- Keeps spray and rinsing water out of the joint between an electronics tray and its cover, on the nose of a crop-spraying drone.
- Datum: the drone's centreline; x forward, y to the left. The joint is flat and horizontal.
- Both parts share an outline with corners at (152, ±198), (255, ±187) and (285, ±117), rounded to 6 mm.
- Below: the tray's flat land, about 6.5 mm wide from that outline inward.
- Above: the cover's edge, 2.5 mm wide, along the outline.
- Four screws close the joint to 1 mm. Moulded edges of this length aren't quite flat.
- The cover comes off for service, and the seal should stay on the tray.
- 0 to 40 °C, pesticide mist. 3,000 a year.

Only four screws press on a joint almost a metre round, so the seal must be soft. Solid rubber would bow the cover between them. I use closed-cell foam, which doesn't soak up water.

It is 1.5 mm thick. Closed to 1 mm it is squeezed by a third, and the remaining softness takes up unevenness in the two mouldings.

The ring is 6 mm wide. That fits on the 6.5 mm land without hanging into the bay and gives the adhesive more width than the cover's 2.5 mm edge would need.

It is cut in one piece on a steel-rule die. Strips would waste less foam but leave butt joints at the corners, where water could enter. Being flat and plain, it needs no other tool.

CAD program (build123d, mm):

```python
"""Nose seal."""

from build123d import *

NOSE_EDGE = 6
NOSE_PLAN = ((152, 198), (255, 187), (285, 117))
SEAL_T = 1.5


def both_sides(points):
    """A plan's left half, from tail to nose, and its mirror image."""
    return [*((x, -y) for x, y in points), *reversed(points)]


def outline(points, radius=0):
    with BuildSketch() as sketch:
        area = sum(a[0] * b[1] - a[1] * b[0] for a, b in zip(points, [*points[1:], points[0]]))
        Polygon(*(points if area > 0 else points[::-1]), align=None)
        if radius:
            fillet(sketch.vertices(), radius)
    return sketch.sketch


SEAL_W = 6

with BuildPart() as seal:
    with BuildSketch():
        add(outline(both_sides(NOSE_PLAN), NOSE_EDGE))
        offset(outline(both_sides(NOSE_PLAN)), -SEAL_W, kind=Kind.INTERSECTION, mode=Mode.SUBTRACT)
    extrude(amount=SEAL_T)

result = seal.part
```
